Two pipes run up a leaning stay of our block saw, parallel to it: a cable conduit of 60.3 mm and a water pipe of 33.7 mm. They need a bracket at two heights, 12 brackets a year.

Measure from the stay's axis. The stay is a box, 100 mm in x and 150 mm in y, with 15 mm corner radii. The conduit's axis is at x = 88, y = −135. The water pipe's is at x = 145, y = −135.

Both pipes are pushed in lengthwise before the brackets are welded to the stay, as its foot plate would bar their way afterwards. With cable and water they weigh 21 kg together, shared by the two brackets. Slurry and washing water reach this spot.

Both pipes cross the bracket square, so a flat plate with two holes is enough. It is laser-cut from 6 mm S235 and painted.

One edge lies along the stay's side face at x = 50 and is welded there. The plate then runs back past the stay to y = −175. The holes are 1.5 mm larger than the pipes' nominal sizes, 61.8 and 35.2 mm. Play of 0.3 mm would be too tight: within the usual mill tolerance the conduit may measure 60.9 mm and the water pipe 34.2 mm, against holes of 60.6 and 34.0 mm. With 1.5 mm any such pipe has at least 0.9 mm left, slides through and can then be welded. At least 7 mm of metal stays round each hole. The free corner is cut off at a slant, as nothing loads it.

Half the weight is 103 N, about 61 mm from the weld. On a 57 × 6 mm edge that makes 103 × 61 / 342 = 18 MPa of bending. The pipes lie about 105 mm behind the weld's middle, so twist adds 3 × 103 × 105 / (57 × 36) = 16 MPa of shear.

The model, in OpenSCAD:

```openscad
// Pipe lug. Origin on the stay's axis.

$fn = 96;

STAY_TUBE_W = 100;
CONDUIT_PIPE_D = 60.3;
SMALL_PIPE_D = 33.7;
CONDUIT_AT = [88, -135];  // from the left stay's axis
DOWNPIPE_AT = [145, -135];
PIPE_PLAY = 1.5;  // on the nominal size; by mill tolerance a pipe may be 0.6 thicker

side = STAY_TUBE_W / 2;
thickness = 6;
corner_r = 3;

module outline(points, r) {
    offset(r = r) offset(delta = -r) polygon(points);
}

linear_extrude(height = thickness, center = true)
    difference() {
        outline([[side, 0], [side, -175], [172, -175], [172, -105], [side + 20, 0]], corner_r);
        translate(CONDUIT_AT) circle(d = CONDUIT_PIPE_D + PIPE_PLAY);
        translate(DOWNPIPE_AT) circle(d = SMALL_PIPE_D + PIPE_PLAY);
    }
```
